An air cylinder raises a lifting arm by pushing on a pair of levers that hang from the arm's upper link. You have the lever on the near side. Take the link's centreline, above the cylinder's pin, as datum.

The lever lies flat on a steel doubler, 52 mm high and centred on the link, with M8 threads 45 mm to each side of the datum. The 20 mm cylinder pin is 315 mm below. Between the two levers a spacer block is screwed on: four M8 threads, 35 mm apart along the arm and 70 mm apart in height, centred 218 mm below. A second link passes between the levers and needs nothing from them.

At most the cylinder pushes with 7.6 kN, half on each lever, nearly parallel to the link. Loads reverse little but repeat all day. Nothing limits the outline. 120 a year.

Half the thrust, 3.8 kN at 315 mm, brings 1.2 kN m to the top of the lever. Two M8 screws 90 mm apart would take 13 kN each in shear, so they only locate and clamp; welds to the doubler carry the moment. The plate is 150 mm wide there, which sets the welds at its two edges 150 mm apart and loads each with 8 kN.

From there the plate narrows to a 36 mm radius round the pin, as the moment does. At 225 mm down it is still 92 mm wide: 3.8 kN x 90 mm on 14.1 cm³ is 24 MPa. A laser-cut plate of 10 mm S355 is ample, and thick enough to sink low M8 heads by 5.5 mm.

The pin's hole is reamed to 20 mm through both levers after welding, so that the pin lies square to the arm.

CAD program (build123d, mm):

```python
"""Near lever."""

import math
from collections import namedtuple
from build123d import *

LEVER_DROP = 315
LEVER_W = 150
LEVER_T = 10
LEVER_R = 36
LEVER_TOP = 26
LEVER_SLANT = 12
LEVER_KNEES, LEVER_SCREWS = (60, 225), 90
LEVER_BLOCK_DROP = 218
LEVER_BLOCK_SCREWS = (35, 70)
ROD_PIN_D = 20
UP = (0, 0, 1)
DOWN = (0, 0, -1)
BASE = (Align.CENTER, Align.CENTER, Align.MIN)
SIDES = (-1, 1)
CLEARANCE = {4: 4.5, 5: 5.5, 6: 6.6, 8: 9, 10: 11, 12: 13.5, 16: 17.5}
HEAD_D = {4: 7, 5: 8.5, 6: 10, 8: 13, 10: 16, 12: 18}  # ISO 4762, DIN 7984
LOW_HEAD = {6: 4, 8: 5}  # DIN 7984
DRILL_POINT = 118
REAM_STOCK = 0.3
REAM_RUN = 0.5
LEAD_ANGLE = 30
Holes = namedtuple("Holes", "kind points along d depth through tap thread pitch sink recess lead", defaults=(0, 0, 0, 0, None, 0))


def sin(degrees):
    return math.sin(math.radians(degrees))


def cos(degrees):
    return math.cos(math.radians(degrees))


def tan(degrees):
    return math.tan(math.radians(degrees))


def corners_of(across, along, z, x=0, y=0):
    return [(x + i * across / 2, y + j * along / 2, z) for i in SIDES for j in SIDES]


def drilled(points, along, d, depth, through=True):
    return Holes("drill", points, along, d, depth, through)


def reamed(points, along, d, depth, through=True):
    return Holes("ream", points, along, d, depth, through)


def for_screw(points, along, m, depth, head="proud"):
    """Clearance holes for a head that stands proud, or is countersunk, or lies in a counterbore ("cap", "low")."""
    holes = drilled(points, along, CLEARANCE[m], depth)
    if head == "sunk":
        return holes._replace(sink=2.24 * m)
    if head == "proud":
        return holes
    return holes._replace(recess=(HEAD_D[m] + 1, (LOW_HEAD[m] if head == "low" else m) + 0.5))


def drill(*sets):
    """Cuts each set of holes in the part that is being built."""
    for holes in sets:
        with Locations(*[Plane(point, z_dir=holes.along) for point in holes.points]):
            if holes.depth > holes.thread:
                Cylinder(holes.d / 2, holes.depth, align=BASE, mode=Mode.SUBTRACT)
            if holes.kind in ("drill", "ream") and not holes.through:
                pilot, beyond = ((holes.d - REAM_STOCK) / 2, REAM_RUN) if holes.kind == "ream" else (holes.d / 2, 0)
                Cylinder(pilot, holes.depth + beyond, align=BASE, mode=Mode.SUBTRACT)
                with Locations((0, 0, holes.depth + beyond)):
                    Cone(pilot, 0, pilot / tan(DRILL_POINT / 2), align=BASE, mode=Mode.SUBTRACT)
            if holes.tap:
                Cylinder(holes.tap / 2, holes.thread, align=BASE, mode=Mode.SUBTRACT)
            if holes.recess:
                Cylinder(holes.recess[0] / 2, holes.recess[1], align=BASE, mode=Mode.SUBTRACT)
            if holes.sink:
                Cone(holes.sink / 2, holes.d / 2, (holes.sink - holes.d) / 2, align=BASE, mode=Mode.SUBTRACT)
            if holes.lead:
                Cone(holes.d / 2 + holes.lead * tan(LEAD_ANGLE), holes.d / 2, holes.lead, align=BASE, mode=Mode.SUBTRACT)


def outline(*corners):
    """A flat outline through corners (x, y) or (x, y, radius)."""
    with BuildSketch() as flat:
        Polygon(*[corner[:2] for corner in corners], align=None)
        for x, y, *radius in corners:
            if radius:
                fillet(flat.vertices().sort_by_distance((x, y, 0))[0], radius[0])
    return flat.sketch


def outer_face(thickness, hand):
    """Height of a side plate's outer face, and the way into it: hand is -1 for the near plate and 1 for the far one."""
    return (thickness, DOWN) if hand < 0 else (0, UP)


def lever_holes(hand):
    face, inward = outer_face(LEVER_T, hand)
    return [for_screw([(side * LEVER_SCREWS / 2, 0, face) for side in SIDES], inward, 8, LEVER_T, "low"),
            for_screw(corners_of(*LEVER_BLOCK_SCREWS, face, 0, -LEVER_BLOCK_DROP), inward, 8, LEVER_T, "low"),
            reamed([(0, -LEVER_DROP, face)], inward, ROD_PIN_D, LEVER_T)]


hand = -1

half = LEVER_W / 2
touch = (-LEVER_R * cos(LEVER_SLANT), -LEVER_DROP - LEVER_R * sin(LEVER_SLANT))
knee = touch[1] + (half + touch[0]) / tan(LEVER_SLANT)
with BuildPart() as plate:
    with BuildSketch():
        add(outline((half, LEVER_TOP, 15), (-half, LEVER_TOP, 15), (-half, knee, 200), touch, (LEVER_R, -LEVER_DROP), (LEVER_R, -LEVER_KNEES[1], 100), (half, -LEVER_KNEES[0], 100)))
        with Locations((0, -LEVER_DROP)):
            Circle(LEVER_R)
    extrude(amount=LEVER_T)
    drill(*lever_holes(hand))

result = plate.part
```
